At each end of a cable reel's level wind, a block on the side plate holds the reversing screw and, 71 mm above it, a 12 mm guide rod that must stay parallel to it. The screw runs in a bearing of 28 mm outside diameter and 8 mm width, set in from the inner face, and the rod is slid lengthwise into one block before the other is pushed over its far end, and must then be held fast. From the screw's axis, the plate offers M5 screws at 15 mm to each side and 17 mm up, and at 86 mm up on the centreline; a cable pull of 70 N, level and 108 mm up, may act beside one block, and 600 blocks are needed a year.

What matters is the 71 mm between the two seats, since any difference between the blocks makes the carriage bind. I mill both seats in one set-up, in 12 mm of 6061.

The pull tips the carriage about the screw, so the rod takes 70 × 108 / 71 = 106 N and the screw 36 N the other way. Both are small for this section, so a window 26 × 24 mm comes out between the seats.

The rod's bore is 12.02 mm and open to one side by a 2.5 mm slit. The rod slides through freely, and an M4 screw from above then closes the slit on it. The bearing's seat is 28.015 mm and 8 mm deep, and the hole behind it narrows to 24 mm as a stop. Three M5 threads spread over 69 mm of height keep the block square to the plate.

CAD program (OpenSCAD, mm):

```openscad
// End block. z = 0 faces the middle of the reel, y is up from the reversing screw.

$fn = 96;
eps = 0.01;

LEAD_IN = 0.4;  // chamfer on seats and spigots
PRESS = 0.01;
RING_SLIDE = 0.015;
PITCH = 0.7;  // M4, ISO coarse thread
CLEAR = 4.5;  // M4
WIND_BEARING = [12, 28, 8];  // 6001
ROD_D = 12;
ROD_UP = 71;
BLOCK_T = 12;
BLOCK_HALF = 22;
ROD_SHOULDER = ROD_UP + 8;
ROD_SLIT = 2.5;
ROD_SCREW = -15;  // a screw across the slit clamps the guide rod
BLOCK_SCREWS = [[-15, 17], [15, 17], [0, 86]];
BLOCK_HOLE = [[0, 56], 7];

top = BLOCK_SCREWS[2][1] + 7;
half = BLOCK_HALF;

module outline() {
    // rounds the inner corners between the shoulders and the top lug
    offset(r = -3.2) offset(delta = 3.2) {
        hull() for (s = [-1, 1]) {
            translate([s * (half - 14), -half + 14]) circle(14);
            translate([s * (half - 3), ROD_SHOULDER - 3]) circle(3);
        }
        hull() {
            translate([-7, ROD_UP]) square([14, 1]);
            for (s = [-1, 1])
                translate([s * (7 - 4), top - 4]) circle(4);
        }
    }
}

// A flat-bottomed or through hole, up from z = 0.
module bore(d, deep, lead_in = 0) {
    translate([0, 0, -eps]) {
        cylinder(d = d, h = deep + eps);
        if (lead_in > 0)
            cylinder(r1 = d / 2 + lead_in + eps, r2 = d / 2, h = lead_in + eps);
    }
}

// A blind thread, with its core hole two pitches deeper, ending in the drill's point.
module tapped(m, pitch, deep) {
    core = m - pitch;
    core_deep = deep + 2 * pitch;
    rotate_extrude()
        polygon([
            [0, -eps], [m / 2, -eps], [m / 2, deep], [core / 2, deep],
            [core / 2, core_deep], [0, core_deep + 0.3 * core]
        ]);
}

difference() {
    linear_extrude(BLOCK_T) outline();

    translate([0, 0, -eps]) linear_extrude(BLOCK_T + 2 * eps) {
        translate([0, 36]) offset(r = 6) square([26 - 12, 24 - 12], center = true);
        translate(BLOCK_HOLE[0]) circle(d = BLOCK_HOLE[1]);
    }

    bore(WIND_BEARING[1] + RING_SLIDE, WIND_BEARING[2], LEAD_IN);
    bore(WIND_BEARING[1] - 4, BLOCK_T + eps);

    translate([0, ROD_UP, 0]) bore(ROD_D + 2 * PRESS, BLOCK_T + eps, LEAD_IN);
    translate([-half - eps, ROD_UP - ROD_SLIT / 2, -eps])
        cube([half + eps, ROD_SLIT, BLOCK_T + 2 * eps]);
    translate([ROD_SCREW, ROD_SHOULDER, BLOCK_T / 2])
        rotate([90, 0, 0]) bore(CLEAR, ROD_SHOULDER - ROD_UP);
    translate([ROD_SCREW, ROD_UP - ROD_SLIT / 2, BLOCK_T / 2])
        rotate([90, 0, 0]) tapped(4, PITCH, 8.5);

    for (p = BLOCK_SCREWS)
        translate(p) bore(5, BLOCK_T + eps);
}
```
